Five 6 kg batteries stand in a row on the floor of a mower, held down by a bar along their tops. One screw holds the bar's rear end. Its front end should need no tool, and that is your piece.

Take the floor and the bar's centre line as datum. The bar is a channel 44 mm wide and 18 mm high, with its underside 175.9 mm above the floor when tight. Its nose runs on 10 mm past the rear face of your piece. To free the batteries, the bar slides back 11 mm and lifts away. A shelf passes 288 mm above the floor.

Jolts of 3 g lift the batteries with 883 N, half of it at this end. Chips, damp and vibration are normal. 300 machines a year.

An upright plate with a window does the job: the bar's nose slides in, and the window's top edge holds it down. I cut it by laser from 3.04 mm S235, weld it to the floor and powder coat it with the frame.

The window is 46 mm wide, 1 mm more than the bar on each side. Its top edge is 193.9 mm above the floor, exactly where the bar's flanges end, so they bear on it when the rear screw is tight. It is 24 mm high, which leaves 6 mm free under the bar.

The plate is 70 mm wide and 207.9 mm high. That leaves a leg of 12 mm on each side and a bridge of 14 mm above. Even with all 440 N at the middle of the bridge, 440 × 46 / 4 = 5.1 N m gives 51 MPa.

CAD program (build123d, mm):

```python
"""Battery post."""

from build123d import *

PANEL = 1.9
TRAY = 3.04
FOAM_FITTED = 7
BAR_W, BAR_H = 44, 18  # the channel that holds the batteries down
BATTERY = (181, 77, 167)
BAR_Z = PANEL + BATTERY[2] + FOAM_FITTED


def outline(corners):
    """A flat face from corners (x, y) or (x, y, radius)."""
    face = Face(Wire.make_polygon([c[:2] for c in corners]))
    for x, y, radius in (c for c in corners if len(c) > 2 and c[2]):
        face = face.fillet_2d(radius, [face.vertices().sort_by_distance((x, y, 0))[0]])
    return face if face.normal_at().Z > 0 else -face


with BuildPart() as post:
    with BuildSketch(Plane.XZ):
        add(outline([(-35, 0), (35, 0), (35, BAR_Z + BAR_H + 14, 6), (-35, BAR_Z + BAR_H + 14, 6)]))
        with Locations((0, BAR_Z + BAR_H)):
            Rectangle(BAR_W + 2, BAR_H + 6, align=(Align.CENTER, Align.MAX), mode=Mode.SUBTRACT)
    extrude(amount=TRAY)

result = post.part
```
